Each end of a vise slide on a band saw carries a 3 mm rubber wiper that keeps chips out of the slideway, and the rubber needs a stiff backing that holds it flat while the slide travels 475 mm through cutting fluid. From the table's surface and the slot's centreline, the slot is 20 mm wide and the table's underside lies 22 mm down; the rubber presses 0.2 mm into both, the slide behind it is 80 mm wide, and two M4 x 12 screws enter it 26 mm to either side and 31 mm down. At one end a nut on the vise's rod can reach up to 41.7 mm below the surface; with two per machine, 300 are made a year.

Screw heads alone would dimple the rubber and let its edge lift between them. A plate of 2 mm DC01 spreads their force, and it is laser-cut because the outline is an upturned T that no stock section offers.

The plate must never touch the slideway itself. Its tongue is 16 mm wide in the 20 mm slot, and its shoulders lie 24 mm below the table's surface, so it stands off by 2 mm everywhere. The rubber's outer 2.2 mm remain free to bend as a lip.

The tongue ends 1 mm below the table's surface. The lower edge lies 39 mm down, which leaves 2.7 mm above the corners of the rod's nut.

Two 4.5 mm holes pass the screws. The plate is tumbled, so that no burr cuts the rubber, and zinc-plated against the cutting fluid.

The model, in build123d:

```python
"""Wiper plate."""

import math
from build123d import *

SHEET = 2
BED_TOP_T = 22
SLOT_W = 20
NUT_W = 80
WIPER_FOOT = -39
WIPER_SCREWS = [(-26, -31), (26, -31)]
CLEAR = {4: 4.5, 5: 5.5, 6: 6.6, 8: 9, 10: 11, 12: 13.5, 16: 17.5, 20: 22}  # clearance holes
Z = Vector(0, 0, 1)


def sketch(points):
    """A face through corners (x, y) or (x, y, radius)."""
    spots, runs = [Vector(*p[:2]) for p in points], []
    for k, p in enumerate(points):
        here, r = spots[k], p[2] if len(p) > 2 else 0
        a, b = (spots[k - 1] - here).normalized(), (spots[(k + 1) % len(spots)] - here).normalized()
        half = math.radians(a.get_angle(b)) / 2
        runs.append([here + a * r / math.tan(half), here + (a + b).normalized() * (r / math.sin(half) - r), here + b * r / math.tan(half)] if r else [here])
    edges = []
    for run, following in zip(runs, runs[1:] + runs[:1]):
        if len(run) > 1:
            edges.append(Edge.make_three_point_arc(*run))
        if (following[0] - run[-1]).length > 1e-6:
            edges.append(Edge.make_line(run[-1], following[0]))
    return Face(Wire(edges))


def pad(points, z0, z1, mode=Mode.ADD):
    """Extrudes an outline in (x, y) from z0 to z1."""
    extrude(Pos(0, 0, z0) * sketch(points), z1 - z0, dir=Z, mode=mode)


def holes(d, places=((0, 0),)):
    """Through holes along z."""
    with Locations(*places):
        Hole(d / 2)


def slide_end(stand_off, t):
    """The slide's section, standing off the bed's slot and underside."""
    half, way = SLOT_W / 2 - stand_off, -BED_TOP_T - stand_off
    side = [(NUT_W / 2, WIPER_FOOT, 2), (NUT_W / 2, way), (half, way), (half, -1)]
    pad([*side, *((-x, *rest) for x, *rest in side[::-1])], 0, t)
    holes(CLEAR[4], WIPER_SCREWS)


with BuildPart() as plate:
    slide_end(2, SHEET)

result = plate.part
```
